Please design the lower handhold of a stair-climbing load carrier, a loop that people haul on and swing to the angle they like. It plugs into two clamping hubs, 52 mm in diameter, on a common pivot axis. Each hub has a 20.2 mm socket pointing away from the axis, 223.5 mm from the machine's middle, with its floor 8 mm from the axis. A 4 mm spring pin crosses each socket 17 mm from the axis.

Together the hubs hold about 50 N m before they slip. The pull is up to 300 N, at times all at one side. Between the hubs, the ends of the platform's rails reach 62 mm from the axis; a gloved hand and a 20 mm cable must pass between them and the bar. 200 a year, used outdoors.

How far the bar stands out is a compromise. At 140 mm from the axis, 300 N makes 42 N m, inside the hubs' 50. The gap to the rail ends is then 140 − 10 − 62 = 68 mm, enough for a glove and the cable.

I bend it as one U from aluminium tube, 20 × 2, which fits the sockets without turned ends. With the whole pull on one leg, the section at the hub's rim sees 300 N × 114 mm = 34 N m, or 74 MPa, against about 240 for 6061-T6.

In that temper the tube could crack in the bend, so it is bent soft, to a centreline radius of 50, and then aged to T6. A 4 mm hole through each leg takes the spring pin. The joint needs no welding, which would soften the tube just where it works hardest.

CAD program (CadQuery, mm):

```python
"""Grab loop."""

import cadquery as cq

RAIL_OUT = 185.5
HUB_L = 24
FRICTION_T = 1.5
LOOP_HUB_L = 25
LOOP_HUB_Y = RAIL_OUT + HUB_L + FRICTION_T
LOOP_Y = LOOP_HUB_Y + LOOP_HUB_L / 2
LOOP_D = 20
LOOP_WALL = 2
LOOP_R = 50
LOOP_REACH = 140
LOOP_FROM = 8
LOOP_PIN = 17

path = (
    cq.Workplane("XY")
    .moveTo(LOOP_FROM, -LOOP_Y)
    .lineTo(LOOP_REACH - LOOP_R, -LOOP_Y)
    .tangentArcPoint((LOOP_REACH, -LOOP_Y + LOOP_R), relative=False)
    .lineTo(LOOP_REACH, LOOP_Y - LOOP_R)
    .tangentArcPoint((LOOP_REACH - LOOP_R, LOOP_Y), relative=False)
    .lineTo(LOOP_FROM, LOOP_Y)
    .wire()
)

tube = (
    cq.Workplane("YZ", origin=(LOOP_FROM, -LOOP_Y, 0))
    .circle(LOOP_D / 2)
    .circle(LOOP_D / 2 - LOOP_WALL)
    .sweep(path)
)

pin_holes = (
    cq.Workplane("XZ")
    .center(LOOP_PIN, 0)
    .circle(2)
    .extrude(LOOP_Y + LOOP_D, both=True)
)

result = tube.cut(pin_holes)
```
